- The lid above a control board has 5.5 mm holes. Screws, grit and swarf that fall through must not land on the board.
- Datum: the board's centre, on its upper face. The board is 64 x 124 mm and 1.6 mm thick.
- Four spacers with M3 threads stand at 27 mm across and 57 mm along from the centre, and end 40 mm above the board.
- Plugs stand up to 12 mm high. Most are along one long edge, and all leads leave over that edge, in bends of 16 mm radius.
- The metal floor lies 7.6 mm below the datum.
- It must lift off for work on the board.
- No load but its own weight and the machine's shaking. 30 a year.

Falling objects come from above and bounce, so a flat cover is not enough. The hood closes the top and three sides. On the fourth, where the leads leave, only a 9 mm lip hangs down, which leaves 32 mm open above the board: enough for the plugs and the bend of the leads.

It measures 72 x 132 mm outside, so the 1 mm walls stand 3 mm clear of the board all round. They are 46 mm deep and end 5 mm below the board's upper face. They cover its edge, yet stay 2.6 mm off the floor.

It is laser-cut from 5052-H32 and bent from one blank, with the sides stopping short of the corners so that no seam needs welding. Four M3 screws in the top hold it on the spacers, and it lifts straight off without unplugging a lead.

CAD program (CadQuery, mm):

```python
"""Board hood. Closed on top and on three sides; the leads leave under the lip of the fourth, at -x.
z = 0 is the hood's upper face, 41 above the board's."""

import cadquery as cq

BOTH = (1, -1)
CLEAR = {3: 3.4, 4: 4.5, 5: 5.5, 8: 8.5}
BOARD = (64, 124, 1.6)
BOARD_HOLES = (27, 57)
HOOD, HOOD_T, HOOD_LIP = (BOARD[0] + 8, BOARD[1] + 8, 46), 1, 9  # keeps what falls through the lid's holes off the board
BOARD_SCREWS = [(sx * BOARD_HOLES[0], sy * BOARD_HOLES[1]) for sx in BOTH for sy in BOTH]


def channel(plane, width, heights, t):
    """A sheet with both edges folded down; its top lies on the plane's x axis."""
    x, r = width / 2, 2 * t
    return (
        cq.Workplane(plane)
        .moveTo(x, -heights[1])
        .lineTo(x, -r)
        .tangentArcPoint((x - r, 0), relative=False)
        .lineTo(-x + r, 0)
        .tangentArcPoint((-x, -r), relative=False)
        .lineTo(-x, -heights[0])
        .lineTo(-x + t, -heights[0])
        .lineTo(-x + t, -r)
        .tangentArcPoint((-x + r, -t), relative=False)
        .lineTo(x - r, -t)
        .tangentArcPoint((x - t, -r), relative=False)
        .lineTo(x - t, -heights[1])
        .close()
    )


result = (
    channel("XZ", HOOD[0], [HOOD_LIP, HOOD[2]], HOOD_T)
    .extrude(HOOD[1] / 2 - 3 * HOOD_T, both=True)
    .union(channel("YZ", HOOD[1], [HOOD[2]] * 2, HOOD_T).extrude(HOOD[0] / 2 - 3 * HOOD_T, both=True))
    .cut(cq.Workplane("XY").pushPoints(BOARD_SCREWS).circle(CLEAR[3] / 2).extrude(-HOOD[2]))
)
```
